Some gears in a toy robot must stand still on a rod or turn together with it, and this piece fixes them there, alone or in pairs set 20 mm apart. Measured from the rod's face, the rod offers a 7.6 mm hole with a mouth at least 8.1 mm wide and 0.6 mm deep, free for 4.65 mm; on the other side the gear reaches from 0.2 to 9.2 mm, with a hole that is 4.0 mm wide from 2.1 to 7.3 mm and 4.3 mm wide beyond. A plug used alone stands in the gear's middle, where a cross for axles, 6 mm across with arms 2 mm wide, cuts through this hole. Each one takes about 6 N sideways when the tail's motor stalls; 240,000 a year are needed, and a child must be able to fit and remove them without tools.

Two different holes have to be joined, so the plug has a thick end and a thin one. It is moulded in acetal, whose elasticity serves both.

- **Rod end:** a hollow peg of 7.69 mm, 4.6 mm long, bearing on three lands so that it springs into the 7.6 mm hole.
- **Collar:** 8 mm across. It sinks 0.5 mm into the rod's mouth and stands 0.2 mm proud, which sets the gear's distance. The mouth is 0.6 mm deep, so a firm push can bring the gear 0.1 mm nearer; that does no harm, as the gear doesn't turn against this rod, and the peg's end, then 4.7 mm deep, is tapered to 7.3 mm and clears the hole's 7.48 mm waist.
- **Gear end:** a 4.03 mm stud, 9 mm long, so it ends level with the gear's far side. Its 4.2 mm bead catches just behind the narrow part of the hole and lies free in the 4.3 mm mouth.
- **Slit:** 1 mm wide and 4 mm deep, with a small bore, so the bead can close while it passes.

The mould parts lengthwise because of the bead, and a side core hollows each end. The gate lies on the peg's end, which stands free in the hole.

CAD program (OpenSCAD, mm):

```openscad
// Shaft plug.
// Fixes a gear to a rod: a peg below z = 0, a stud above.

$fn = 96;
eps = 0.01;

PITCH = 10;
DRAFT = 0.55;
SLOPE = tan(DRAFT);
HOLE_D = 7.6;
MOUTH_H = 0.6;
GRIP = 0.09;
RELIEF_D = 8;  // the arcs between the lands
RELIEF_SHIFT = 0.25;  // how far off the axis their centres lie
RAMP = 0.2;
BEAD_BACK = 1;
PLAY = 0.2;  // running clearance, and the room left in a stack of mouldings
PEG_D = HOLE_D + GRIP;
PEG_L = 4.6;
PEG_BORE = 5.3;
LEAD_IN = 0.4;
COLLAR_D = 8;
STUD_HOLE_D = 4;
STUD_L = 9;
STUD_GRIP = 0.03;
STUD_SLOT = [1, 4];  // width and depth: the stud's bead springs through a gear's boss
STUD_BEAD_D = 4.2;
GEAR_BACK = PLAY;
MEDIUM_FACE = 9.2;  // thinner than a rod, so that it turns freely between two levels
MEDIUM_WAIST = (GEAR_BACK + MEDIUM_FACE) / 2;
GEAR_LAND = 2.6;  // a gear's bores grip this far each way from the middle; their ends are wider, for the beads of pins and axles

COLLAR_H = MOUTH_H - 0.1;  // how far the collar reaches into the rod's mouth, 0.1 less than the mouth's depth
STUD_TIP = GEAR_BACK + STUD_L;

// One of the three off-centre bodies that bound the peg between its lands.
module lobe() {
    r = RELIEF_D / 2;
    shoulder = -PEG_L + LEAD_IN;
    r_root = r + 1.1 * SLOPE * abs(shoulder + COLLAR_H);
    rotate_extrude()
        polygon([
            [0, -PEG_L],
            [r - LEAD_IN / 2, -PEG_L],
            [r, shoulder],
            [r_root, -COLLAR_H],
            [r_root, 0],
            [0, 0]
        ]);
}

// The pressed end, with its three lands.
module peg() {
    r = PEG_D / 2;
    intersection() {
        rotate_extrude()
            polygon([
                [0, -PEG_L],
                [r - LEAD_IN / 2, -PEG_L],
                [r, -PEG_L + LEAD_IN],
                [r, 0],
                [0, 0]
            ]);
        rotate([0, 0, 0]) translate([RELIEF_SHIFT, 0, 0]) lobe();
        rotate([0, 0, 120]) translate([RELIEF_SHIFT, 0, 0]) lobe();
        rotate([0, 0, 240]) translate([RELIEF_SHIFT, 0, 0]) lobe();
    }
}

// The collar and the thin stud for a gear's pin hole on top.
module collar_and_stud() {
    r = (STUD_HOLE_D + STUD_GRIP) / 2;
    catch = MEDIUM_WAIST + GEAR_LAND + 0.05;
    crest = STUD_BEAD_D / 2;
    rotate_extrude()
        polygon([
            [0, -COLLAR_H],
            [COLLAR_D / 2, -COLLAR_H],
            [COLLAR_D / 2, GEAR_BACK],
            [r, GEAR_BACK],
            [r, catch],
            [crest, catch + RAMP],
            [crest, STUD_TIP - BEAD_BACK],
            [r - LEAD_IN / 2, STUD_TIP],
            [0, STUD_TIP]
        ]);
}

// The cored hollow of the peg's end.
module cup() {
    floor_z = -1;
    mouth_r = PEG_BORE / 2 + 0.1;
    rotate_extrude()
        polygon([
            [0, -PEG_L - eps],
            [mouth_r, -PEG_L - eps],
            [mouth_r, -PEG_L],
            [PEG_BORE / 2 - 0.05, floor_z],
            [0, floor_z]
        ]);
}

module stud_bore() {
    rotate_extrude()
        polygon([
            [0, GEAR_BACK + 3],
            [0.9, GEAR_BACK + 3],
            [1, STUD_TIP],
            [1, STUD_TIP + eps],
            [0, STUD_TIP + eps]
        ]);
}

module stud_slot() {
    translate([-STUD_SLOT[0] / 2, -PITCH / 2, STUD_TIP - STUD_SLOT[1]])
        cube([STUD_SLOT[0], PITCH, STUD_SLOT[1] + 1]);
}

module shaft_plug() {
    difference() {
        union() {
            peg();
            collar_and_stud();
        }
        cup();
        stud_bore();
        stud_slot();
    }
}

shaft_plug();
```
